- A guard over the chain drive between a machine's frame and its lifting head. It swings with the lift. Below it the chain runs in a steel case of its own, whose open end lies inside the head, some 300 mm from this guard's edge.
- Datum: the axis of the lower of two parallel cross rods, 12 mm thick and 600 mm apart; x runs toward the upper one.
- Hinge blocks stand 150 mm to each side of the middle. Their tops are 16 mm above the rods' plane, with M5 threads at x = -13 and 13, and at x = 556 and 573.
- The upper rod slides up to 13 mm each way along x in its blocks. Both rods run across the whole width.
- A grip on top takes three M6 bolts at x = 545, 34 mm apart.
- The frame's inner faces are 267 mm from the middle.
- Someone may lean on it with 300 N. Rain and hosing.
- 150 a year.

The guard has to span 600 mm between its hinges without sagging under a hand, yet stay light enough to swing with the lift.

DC01 sheet, 2 mm thick, laser-cut and bent, does this without tools. Bare, it would rust in rain and hosing, so it is painted all over once it is bent. The panel is 420 mm wide, which leaves 57 mm to the frame on each side. A whole arm fits through that gap, and ISO 13857 then asks for 850 mm to the chain. The chain's own case covers it as far as the head, and the drive mustn't run without it. But the case's open end is only some 300 mm away, so cover and case together still don't keep a hand from the chain: that end must be guarded inside the head before the drive may run. Two flanges, 45 mm deep, stiffen it. Counting the flanges alone, 300 N at mid-span gives 45 N m / 1,350 mm³ = 33 MPa.

The flanges can't run the full length, since the rods cross their path. Their ends are cut at a slant, about 26 mm short of each rod's axis at rod height. With the upper rod at the end of its slide, some 5 mm remain.

Eight 5.5 mm holes take the hinge blocks' screws, and three 6.6 mm holes the grip.

CAD program (build123d, mm):

```python
"""Sloping cover."""

from functools import cache
from itertools import combinations
from math import copysign, radians, tan
from build123d import *

SKIN, SKIN_BEND = 2, 2  # covers: sheet and inner bend radius
CLEAR = {4: 4.5, 5: 5.5, 6: 6.6, 8: 9, 10: 11, 12: 13.5, 16: 16.5}  # clearance holes
LINK = 600
SLOPE_HALF = 210
SLOPE_RISE = 18
KNUCKLE_Y = 150
KNUCKLE_SPAN = 26
SLOPE_END = -2
SLIDE_SCREWS = (-44, -27)
COVER_GRIP_SCREWS = [(545, y) for y in (-34, 0, 34)]
CUT = Mode.SUBTRACT
Z = Vector(0, 0, 1)
SIDES = (-1, 1)  # left, right


def grid(us, vs):
    return [(u, v) for u in us for v in vs]


def oblong(u0, u1, v0, v1):
    return [(u0, v0), (u1, v0), (u1, v1), (u0, v1)]


def drill(d, places, plane=Plane.XY, span=(-1, 30)):
    """Holes at places on the plane, over a span along its normal."""
    add([Solid.make_cylinder(d / 2, span[1] - span[0], Plane(plane.from_local_coords((u, v, span[0])), x_dir=plane.x_dir, z_dir=plane.z_dir)) for u, v in places], mode=CUT)


def facet_plane(corners):
    """The plane of a facet, with its origin at the first corner and x toward the second."""
    p = [Vector(c) for c in corners]
    return Plane(p[0], x_dir=p[1] - p[0], z_dir=sum(((a - p[0]).cross(b - p[0]) for a, b in zip(p[1:], p[2:])), Vector()))


def folded(t, radius, outward, *facets):
    """Sheet bent from facets, given by the corners of one face of it; outward points away from the metal on the first.
    Each further facet starts with the two ends of its bend. Where two facets only meet, a seam stays open."""
    corners = [[Vector(c) for c in f] for f in facets]
    faces = [Face(Wire.make_polygon(c)) for c in corners]
    normals, bends = [facet_plane(corners[0]).z_dir], []
    normals[0] *= copysign(1, normals[0].dot(Vector(outward)))

    def inward(k, a, b):
        across = facet_plane(corners[k]).z_dir.cross(b - a).normalized()
        return across if Face(Wire.make_polygon(corners[k])).is_inside((a + b) / 2 + across * 0.1, 1e-3) else -across

    def trim(k, a, b, width):
        way, into, whole = (b - a).normalized(), inward(k, a, b), Face(Wire.make_polygon(corners[k]))
        relief = [whole.is_inside(end + way * s * (t + width) + into * (width / 2), 1e-3) for end, s in ((a, -1), (b, 1))]
        a, b = a - way * (t if relief[0] else 3 * width + t), b + way * (t if relief[1] else 3 * width + t)
        faces[k] = max((faces[k] - Face(Wire.make_polygon([a - into * 0.01, b - into * 0.01, b + into * width, a + into * width]))).faces(), key=lambda f: f.area)

    for child in range(1, len(corners)):
        a, b = corners[child][:2]
        parent = next(k for k in range(child) if Wire.make_polygon(corners[k]).distance_to((a + b) / 2) < 1e-3)
        out, on = -inward(parent, a, b), inward(child, a, b)
        angle, axis = out.get_angle(on), out.cross(on).normalized()
        normals.append(normals[parent].rotate(Axis((0, 0, 0), axis), angle))
        reach = radius + t * (on.dot(normals[parent]) < 0)
        back = reach * tan(radians(angle) / 2)
        trim(parent, a, b, back), trim(child, a, b, back)
        bends.append((parent, child, a, b, out, on, back, reach, angle, axis))
    for i, j in combinations(range(len(corners)), 2):
        shared = [p for p in corners[i] if any((p - q).length < 1e-3 for q in corners[j])]
        if len(shared) == 2 and not any(bend[:2] == (i, j) for bend in bends):
            gap = t * tan(radians(normals[i].get_angle(normals[j])) / 2) + 0.3
            trim(i, *shared, gap), trim(j, *shared, gap)
    solids = [Solid.extrude(face, normal * -t) for face, normal in zip(faces, normals)]
    for parent, child, a, b, out, on, back, reach, angle, axis in bends:
        way = (b - a).normalized()
        spans = [[(v.center() - a).dot(way) for v in faces[k].vertices() if abs((v.center() - a).dot(u) - back) < 1e-3] for k, u in ((parent, -out), (child, on))]
        p, q = (a - out * back + way * s for s in (max(map(min, spans)), min(map(max, spans))))
        section = Face(Wire.make_polygon([p, q, q - normals[parent] * t, p - normals[parent] * t]))
        solids.append(Solid.revolve(section, angle, Axis(p + axis.cross(out) * reach, axis)))
    return solids[0].fuse(*solids[1:], tol=1e-4).clean()


KNUCKLE_SCREWS = grid([*[s * KNUCKLE_SPAN / 2 for s in SIDES], *[LINK + u for u in SLIDE_SCREWS]], (-KNUCKLE_Y, KNUCKLE_Y))


@cache
def make_sloping_cover():
    """From its lower rod along x; y is across."""
    top = [(x, y, SLOPE_RISE) for x, y in oblong(-20, LINK + SLOPE_END, -SLOPE_HALF, SLOPE_HALF)]
    flanges = [[(16, s * SLOPE_HALF, SLOPE_RISE), (LINK - 16, s * SLOPE_HALF, SLOPE_RISE), (LINK - 40, s * SLOPE_HALF, -27), (40, s * SLOPE_HALF, -27)] for s in SIDES]
    with BuildPart() as p:
        add(folded(SKIN, SKIN_BEND, Z, top, *flanges))
        drill(CLEAR[5], KNUCKLE_SCREWS)
        drill(CLEAR[6], COVER_GRIP_SCREWS)
    return p.part


result = make_sloping_cover()
```
